This spring stores energy as the hip extends and gives it back in swing. It runs down the front of the thigh from a 4 mm pin, in a clevis with a 21 mm gap, to a 4 mm wire bar 217 mm away. The bar belongs to an open hook for 20 mm webbing; the spring is taken off it by hand through a throat of 1.7 mm, and mustn't slip out by itself. A pull tab to unhook it by is bonded on its outer face, over the last 10 mm before the bar's axis. A clamp 15 mm long, centred 24 mm from the pin, can grip a stack of up to 8.4 mm. At each step the spring stretches by 51 mm and should pull about 30 N; it must survive 100 N. Worn over clothing; five a year.

A steel spring with 51 mm of travel would be bulky on a thigh. Latex stretches that far while lying flat, and returns most of the energy. I cut a strip from 2 mm sheet, 20 mm wide to suit hook and clevis.

The strip is doubled round the wire bar, so two legs pull, 2 × 20 × 2 = 80 mm². About 186 mm are free beyond the clamp, so 51 mm is 27%; at roughly 0.35 MPa that gives 28 N, to be checked on each batch. At 100 N the stress is only 1.25 MPa.

At the other end both halves go round the pin together and come back into the clamp, four layers or 8 mm thick. The turn round the pin takes most of the pull, so the clamp only holds the ends. At 2 mm the strip must be squeezed to pass the 1.7 mm throat.

The part in CadQuery (millimetres):

```python
"""Hip band. A latex strip, doubled round the ring's open bar. Both halves go round the fitting's pin together, which takes the pull off their ends in the clamp."""

import math
import cadquery as cq

LEFT, RIGHT = 1, -1  # the wearer faces -y
LEG_ROWS = [(110, 108, 186, -45, 43, 0, 2.1), (175, 105, 188, -42, 51, 0, 2.1), (240, 97, 192, -42, 60, 0, 2.1),
            (310, 79, 195, -46, 69, 0, 2.1), (375, 73, 196, -49, 75, 0, 2.1), (430, 69, 192, -52, 73, 0, 2.1),
            (480, 62, 183, -59, 68, 0, 2.1), (530, 53, 178, -71, 68, 0, 2.1), (580, 43, 177, -81, 73, 0, 2.1),
            (630, 30, 178, -89, 79, 0, 2.1), (680, 6, 180, -97, 83, 0, 2.1), (750, -38, 185, -108, 88, 0, 2.2),
            (815, -84, 185, -116, 101, 0, 2.2), (870, -126, 178, -118, 109, 0, 2.3), (930, -158, 164, -113, 104, 0, 2.3)]
THIN = 1
RING_BAR = 7
RING_WIRE = 4
CLAMP_X = 24
CLAMP_L = 15
BAND_W = 20
BAND_T = 2
BAND_TAB = (10, 25, 28)  # a pull tab at each ring: bonded length, free length, angle
HIP_RING, HIP_PIN = (556, -15), (778, -38, 13)  # station, angle, lift
sind = lambda a: math.sin(math.radians(a))
cosd = lambda a: math.cos(math.radians(a))
Z = cq.Vector(0, 0, 1)


def sided(rows, side):
    return rows if side == LEFT else [(r[0], -r[2], -r[1], *r[3:]) for r in rows]


def row_at(rows, s):
    """The row at station s, on a curve that passes through the rows and never overshoots them."""
    k = min(max(sum(r[0] <= s for r in rows) - 1, 0), len(rows) - 2)
    rate = lambda i: [(q - p) / (rows[i + 1][0] - rows[i][0]) for p, q in zip(rows[i], rows[i + 1])]
    slope = lambda i: [2 * p * q / (p + q) if p * q > 0 else 0 for p, q in zip(rate(max(i - 1, 0)), rate(min(i, len(rows) - 2)))]
    h = rows[k + 1][0] - rows[k][0]
    t = (s - rows[k][0]) / h
    return [(1 + 2 * t) * (1 - t) ** 2 * a + t * (1 - t) ** 2 * h * p + t * t * (3 - 2 * t) * b + t * t * (t - 1) * h * q
            for a, b, p, q in zip(rows[k], rows[k + 1], slope(k), slope(k + 1))]


def skin(rows, s, angle, lift=0.0):
    """The point at station s, so many degrees round from the front (90: toward +x), lifted off the form."""
    _, x0, x1, y0, y1, mid, n = row_at(rows, s)
    u, v = sind(angle), -cosd(angle)
    r = (abs(u) ** n + abs(v) ** n) ** (-1 / n)
    point = cq.Vector((x0 + x1) / 2 + (x1 - x0) / 2 * r * u, mid + r * v * (y1 - mid if v > 0 else mid - y0), s)
    return point + facing(rows, s, angle) * lift if lift else point


def facing(rows, s, angle):
    """The outward normal of the form."""
    return (skin(rows, s, angle + 0.5) - skin(rows, s, angle - 0.5)).cross(skin(rows, s + 1, angle) - skin(rows, s - 1, angle)).normalized()


def seat_on(rows, s, angle, heading, lift=0.0):
    """A plane that touches the form; its x points so many degrees up from the way round."""
    up = facing(rows, s, angle)
    level = Z.cross(up).normalized()
    return cq.Plane(skin(rows, s, angle, lift), xDir=level * cosd(heading) + up.cross(level) * sind(heading), normal=up)


def run_of(stops):
    """Lays webbing along the stops (x, z, bend radius): gives its middle line."""
    points = [cq.Vector(x, z, 0) for x, z, _ in stops]
    last = points[0]
    path = cq.Workplane("XZ").moveTo(last.x, last.y)
    for before, at, after, (_, _, radius) in zip(points, points[1:], points[2:], stops[1:]):
        way_in, way_out = (at - before).normalized(), (after - at).normalized()
        turn = way_in.getAngle(way_out)
        back = radius * math.tan(turn / 2)
        start, end = at - way_in * back, at + way_out * back
        middle = at + (way_out - way_in).normalized() * (radius / math.cos(turn / 2) - radius)
        if (start - last).Length > 1e-4:  # the two bends of a wrap meet
            path = path.lineTo(start.x, start.y)
        path = path.threePointArc((middle.x, middle.y), (end.x, end.y))
        last = end
    return path.lineTo(points[-1].x, points[-1].y).wire()


def strap(stops, width, thick):
    """A strap: its section swept along the stops."""
    x, z, _ = stops[0]
    return cq.Workplane("YZ", origin=(x, 0, z)).rect(width, thick).sweep(run_of(stops), combine=False, clean=False)


RIGHT_LEG = sided(LEG_ROWS, RIGHT)
OVER = THIN + 0.05  # the lift of a strap that crosses another
RING_LIFT = BAND_T + RING_WIRE / 2

# the band's length, from the fitting's pin to the ring's bar
ring = seat_on(RIGHT_LEG, *HIP_RING, 90, 3 * OVER)
pin = skin(RIGHT_LEG, *HIP_PIN)
bar = ring.toWorldCoords((RING_BAR, 0, RING_LIFT))
pin = pin - ring.yDir * (pin - bar).dot(ring.yDir)
length = (bar - pin).Length

radius, layer = (RING_WIRE + BAND_T) / 2, BAND_T + 0.1
near, far = CLAMP_X - CLAMP_L / 2 - 2, CLAMP_X + CLAMP_L / 2 + 3
ease = lambda x, z: (x, z, 12)
wrap = lambda x, z, r=radius: (x, z, r)


def round_pin(r, z):
    return [(far + 8, z, None), ease(near, z), ease(5, r), wrap(-r, r, r), wrap(-r, -r, r), ease(5, -r), ease(near, -z)]


round_ring = [ease(length - 12, -radius), wrap(length + radius, -radius), wrap(length + radius, radius),
              ease(length - 2 * BAND_TAB[0], radius), ease(length - 60, -layer / 2)]

result = strap(round_pin(radius + layer, 1.5 * layer) + round_ring + round_pin(radius, layer / 2)[::-1], BAND_W, BAND_T)
```
